- Carries a printed scan code and a line of text on the back of a laboratory instrument, for service and stock control.
- The print needs a field 20 mm wide and 32 mm high.
- It goes on an upright, outward-curved plastic wall of 79 mm radius. The curved part is 29 mm wide, measured round the wall, with flat faces on both sides; at least 90 mm of height is free.
- It must lie on the curve without lifting, and stay readable after wiping with water, ethanol or dilute bleach.
- Indoors, 15 to 35 °C. No load but the wipe.
- Needed: 3,000 a year.

A printed PET film stands the wipes, which paper wouldn't. I make it 0.2 mm thick. Wrapped on a 79 mm radius, its outer skin stretches by only 0.1/79, about 0.13%, so it has little urge to spring flat.

The label covers 18° of the curve, which is 79 x 0.314 = 24.8 mm, and is 37 mm high. That leaves just over 2 mm round the print for cutting tolerance, and about 2 mm of bare wall on each side, so no edge bridges onto a flat face. The corners have a 1.5 mm radius, because a sharp corner is where a wipe starts to peel a label.

It is cut flat with a steel-rule die and takes its curve when it is stuck on.

The model, in FreeCAD:

```python
"""Code label."""

import FreeCAD as App
import Part
from FreeCAD import Vector

BULGE_R = 79
LABEL, LABEL_T = (36, 97, 1.5), 0.2
STICKER_H = (37, 17)
STICKER_ARC = 18
height = STICKER_H[0]

axis_point = Vector(0, 0, -BULGE_R)
axis_dir = Vector(0, 1, 0)

profile = Part.Face(Part.makePolygon([
    Vector(0, -height / 2, 0),
    Vector(0, height / 2, 0),
    Vector(0, height / 2, LABEL_T),
    Vector(0, -height / 2, LABEL_T),
    Vector(0, -height / 2, 0),
]))
profile.rotate(axis_point, axis_dir, -STICKER_ARC / 2)
label = profile.revolve(axis_point, axis_dir, STICKER_ARC)
label = label.makeFillet(LABEL[2], [e for e in label.Edges if e.Length < 2 * LABEL_T])

result = label
Part.show(result)
```
